A rubber-bonded ring magnet, 19 × 12 × 3 mm, rides on the back of a small air piston so that outside switches can sense it. This piece keeps it there. Datum: the piston's rear face.
- The magnet lies on the datum and must not be squeezed.
- The piston has a central socket, 8 mm across and 1.2 mm deep.
- One M4 countersunk screw, head 8.96 mm, passes through this piece and the piston into the rod, and holds all three together.
- Rear stop: a urethane ring, 14 mm outside and 9 mm inside, is met 4.2 mm behind the datum. Nothing harder may touch it first.
- Cylinder: 20 mm. Air enters through its wall, 3.1 mm behind the datum at the end of the stroke, and must get past.
- Stop force: 185 N at rest, an estimated 480 N in a hard stop.
- 10,000 a year.

The piece must not short the magnet's field, and the loads are small, so it is turned from 6061-T6 bar.

The hub takes the clamping. It is 3.1 mm long against the magnet's 3 mm, so the screw's force goes through the hub into the piston and the magnet keeps 0.1 mm of play. At 11.8 mm across it passes through the magnet's bore. A spigot, 7.97 mm across and 1 mm long, centres it in the piston and stops short of the socket's floor.

A 1.1 mm flange holds the magnet and brings the back to the 4.2 mm where the stop ring waits. At 17 mm it covers the whole ring and leaves 1.5 mm all round for air. Its root has a 0.2 mm radius, because a hard stop bends the flange there.

The countersink is 9.4 mm wide, so the screw's head sits 0.2 mm below the back, and the ring meets the flat face around it.

The part in build123d (millimetres):

```python
"""Magnet holder. The piston's rear half; the shoulder that bears on the piston is at z = 0."""

from build123d import *

RUNNING_PLAY = 0.03  # on the diameter, off the shaft
LEAD_IN = 0.3
SCREW_CLEAR_D = 4.2
SCREW_SINK_D = 9.4
HOLDER_HUB_D, HOLDER_FLANGE_D, HOLDER_FLANGE_T, HOLDER_ROOT_R = 11.8, 17, 1.1, 0.2
HOLDER_HUB_L = 3.1  # the screw clamps through the hub, not through the magnet
SPIGOT_D = 8
SPIGOT_L = 1
UP = (Align.CENTER, Align.CENTER, Align.MIN)
DOWN = (Align.CENTER, Align.CENTER, Align.MAX)


def rim(part, d, z):
    """The round edge of that diameter at that height."""
    return [e for e in part.edges().filter_by(GeomType.CIRCLE) if abs(2 * e.radius - d) < 1e-4 and abs(e.arc_center.Z - z) < 1e-4]


back = HOLDER_HUB_L + HOLDER_FLANGE_T
with BuildPart() as holder:
    Cylinder((SPIGOT_D - RUNNING_PLAY) / 2, SPIGOT_L, align=DOWN)
    Cylinder(HOLDER_HUB_D / 2, HOLDER_HUB_L, align=UP)
    with Locations((0, 0, back)):
        Cylinder(HOLDER_FLANGE_D / 2, HOLDER_FLANGE_T, align=DOWN)
        CounterSinkHole(SCREW_CLEAR_D / 2, SCREW_SINK_D / 2, counter_sink_angle=90)
    chamfer(rim(holder, SPIGOT_D - RUNNING_PLAY, -SPIGOT_L) + rim(holder, HOLDER_HUB_D, 0), LEAD_IN)
    fillet(rim(holder, HOLDER_HUB_D, HOLDER_HUB_L), HOLDER_ROOT_R)

result = holder.part
```
